- The inboard side of a rubber track's frame; it holds the drive motor, wheels and chassis in line.
- Datum: motor axis; x rearward, z up, in mm.
- Motor: 108 pilot, four M12 on a 147.6 circle at 45°; up to 650 N m.
- Four rollers on 20 mm axles at x -533, -418, -303 and -188, z -70.
- Idler on a 20 mm axle at (-798, -29). It moves 15 forward and 40 back on a line rising 6° to the rear.
- Chassis flange centred on (-150, 24): M12 bolts at ±58, ±30, and 8 mm dowels at ±58, 0.
- Four 32 mm leg bosses are welded to the inboard face at x -703 and -633, z -72 and 8.
- A tension bulkhead is welded to the outboard face at x -317 to -302.
- A 5 mm web is welded to the outboard face at x -658 to -164, 32 under the inside of the track's upper run.
- The track's inside runs at radius 93 round the idler and 122 round the motor.
- Mud gets in and must get out.
- 200 a year, left and right.

Every wheel must stay in line with the motor, so one flat plate, laser-cut, drilled and tapped, holds all their places. The outline is an oval of radius 62 round the idler and 92 round the motor. With the idler at its normal place it stays about 30 mm inside the track, and it leaves 12 mm of metal outside the motor's threads. With the idler 40 mm back, the plate's nose stands 62 - (93 - 40) = 9 mm ahead of the idler's rim, so the slack track can rest on it.

I use 12 mm S355. That gives the M12 screws a thread as deep as their diameter, so motor and flange need no nuts inside the track. At 650 N m the torque puts 650/(4 × 0.0738) = 2.2 kN on each motor screw. The track, whose cords run 126 mm from the axis, pulls on the motor with 650/0.126 = 5.2 kN, or 1.3 kN a screw, and on the worst screw the two meet at 45° and make √(2.2² + 1.3² + 2 × 2.2 × 1.3 × cos 45°) = 3.25 kN. The track's tension at rest adds up to 7.6 kN, where its spring gives way: the pull is then 12.8 kN, or 3.2 kN a screw, and the worst screw carries 5 kN. An M12 screw of class 8.8, tightened to about 40 kN, holds 0.15 × 40 = 6 kN by friction.

- The idler's axle runs in a sloping slot with 55 mm of travel.
- Two 8 mm dowel holes place the frame on the chassis flange.
- A 250 × 60 mm window between bosses and bulkhead lets mud fall out.

All holes go right through, so the same plate serves left and right. It is powder coated after welding, with fits, threads and the faces under motor and chassis flange masked, as paint there would creep and slacken the screws.

CAD program (build123d, mm):

```python
"""Track inner plate. x runs to the rear, z up; the motor's axis is at SPROCKET, x 418 and z 164, and y = 0 is the middle of the plate's thickness."""

import math
from build123d import *

LEFT, RIGHT = -1, 1
SIDES = (LEFT, RIGHT)
IDLER = (-380, 135)
SPROCKET = (418, 164)
TRACK_IN, TRACK_OUT, LUG_H = 4, 18, 20  # carcass inside and outside the cords, and the tread on it
ROLLER_R, ROLLER_PITCH = 52, 115
ROLLER_Z = TRACK_OUT + LUG_H + TRACK_IN + ROLLER_R
ROLLERS = [(k * ROLLER_PITCH, ROLLER_Z) for k in (-1, 0, 1, 2)]
INNER_T = 12
FRAME_FRONT_R = 62
FRAME_REAR_R = 92
AXLE_D = 20
SLIDE_TILT = 6
TAKE_UP = 15
BACK_OFF = 40
MOTOR_PILOT = 108
MOTOR_PCD = 147.6
AXLE_TUBE = (268, 188)
FLANGE_BOLTS = [(AXLE_TUBE[0] + i * 58, AXLE_TUBE[1] + k * 30) for i in SIDES for k in SIDES]
FLANGE_DOWELS = [(AXLE_TUBE[0] + i * 58, AXLE_TUBE[1]) for i in SIDES]


def polar(radius, angle, about=(0, 0)):
    return about[0] + radius * math.cos(math.radians(angle)), about[1] + radius * math.sin(math.radians(angle))


def circle_of(pcd, count, start=0, about=(0, 0)):
    return [polar(pcd / 2, start + k * 360 / count, about) for k in range(count)]


def runs(wheels):
    """The straight runs (from, to) of a band that goes anticlockwise round wheels (x, y, radius); a negative radius bears on its back."""
    out = []
    for (x0, y0, r0), (x1, y1, r1) in zip(wheels, wheels[1:] + wheels[:1]):
        angle = math.degrees(math.atan2(y1 - y0, x1 - x0) - math.acos((r0 - r1) / math.hypot(x1 - x0, y1 - y0)))
        out.append((Vector(polar(r0, angle, (x0, y0))), Vector(polar(r1, angle, (x1, y1)))))
    return out


def band(*wheels):
    """The closed line round those wheels."""
    straight, edges = runs(list(wheels)), []
    for (a, b), (c, _) in zip(straight, straight[1:] + straight[:1]):
        edges += [Edge.make_line(a, b), Edge.make_tangent_arc(b, b - a, c)]
    return Wire(edges)


def holes(diameter, *places):
    """Round holes in the open sketch."""
    with Locations(*places):
        Circle(diameter / 2, mode=Mode.SUBTRACT)


frame_oval = lambda: Face(band((*IDLER, FRAME_FRONT_R), (*SPROCKET, FRAME_REAR_R)))
MOTOR_BOLTS = circle_of(MOTOR_PCD, 4, 45)


def axle_holes():
    holes(AXLE_D + 0.3, *ROLLERS)
    with Locations(polar((BACK_OFF - TAKE_UP) / 2, SLIDE_TILT, IDLER)):
        SlotCenterToCenter(BACK_OFF + TAKE_UP, AXLE_D + 0.4, rotation=SLIDE_TILT, mode=Mode.SUBTRACT)


with BuildPart() as plate:
    with BuildSketch(Plane.XZ):
        add(frame_oval())
        axle_holes()
        holes(MOTOR_PILOT + 0.4, SPROCKET)
        holes(12, *FLANGE_BOLTS, *[(SPROCKET[0] + x, SPROCKET[1] + z) for x, z in MOTOR_BOLTS])
        holes(8, *FLANGE_DOWELS)
        with Locations((-45, 165)):
            SlotOverall(250, 60, mode=Mode.SUBTRACT)  # lets mud out
    extrude(amount=INNER_T / 2, both=True)

result = plate.part
```
